Two rope sheaves turn on a fixed 40 mm axle between two welded, painted cheeks. I need the piece that fills the space between each sheave's bearing and the cheek beside it.

Measured from the axle's middle, the bearing's outer face is at 91 mm and the cheek's inner face at 180. The bearing is a 6208; only its inner ring, 54 mm across at the face, may be touched. A retaining ring with a 70 mm opening sits just outside it. The cheek has a 40.4 mm slot, open at the top.

The axle is dropped into the slots with sheaves, bearings and spacers already on it. An end screw then draws each cheek inward and clamps the row with up to 30 kN. It lives under a cover, in dust. 200 a year, two per machine.

The length matters most. The space is 89 mm, but the set has to drop in between painted cheeks, so the spacer is faced to 88.7. The end screw pulls the cheek over the remaining 0.3 mm.

It is a plain ring of S235 tube, sawn and faced, then zinc-plated. The 41 mm bore slides freely over the axle. The 50 mm outside bears on the bearing's inner ring only, passes well inside the retaining ring, and overlaps the cheek by almost 5 mm all round the slot's lower half.

That leaves a 4.5 mm wall with 643 mm² of section. At 30 kN it carries 47 MPa. Against the cheek, where the slot is open at the top, only about 416 mm² touch, and the pressure is 72 MPa. Mild steel is still plenty.

CAD program (build123d, mm):

```python
"""Axle spacer. z runs outward along the axle from the bearing's outer face, 91 mm from the axle's middle."""

from functools import cache
from build123d import *

HEAD_CHEEK_Y = 192
HEAD_CHEEK_T = 12
AXLE_BODY = 50
ROPE_Y = 82
SHEAVE_BEARING = (40, 80, 18)
SPACER_WALL = 4.5
AXLE_SHOULDER = ROPE_Y - SHEAVE_BEARING[2] / 2
SPACER_ROOM = 0.3  # at each end of the axle, so once per spacer: the axle drops in between the jig-welded, painted cheeks, and its screws then draw them in
SPACER_L = HEAD_CHEEK_Y - HEAD_CHEEK_T - AXLE_SHOULDER - SHEAVE_BEARING[2] - SPACER_ROOM


def rounds(steps, at=(Location(),), grow=0, mode=Mode.ADD):
    """Cylinders (diameter, from z, to z) on the z axis of each place."""
    for d, z0, z1 in steps:
        with Locations(*[place * Pos(0, 0, (z0 + z1) / 2) for place in at]):
            Cylinder(d / 2 + grow, abs(z1 - z0) + 2 * grow, mode=mode)


@cache
def make_axle_spacer():
    with BuildPart() as p:
        rounds([(AXLE_BODY, 0, SPACER_L)])
        Hole(AXLE_BODY / 2 - SPACER_WALL)
    return p.part


result = make_axle_spacer()
```
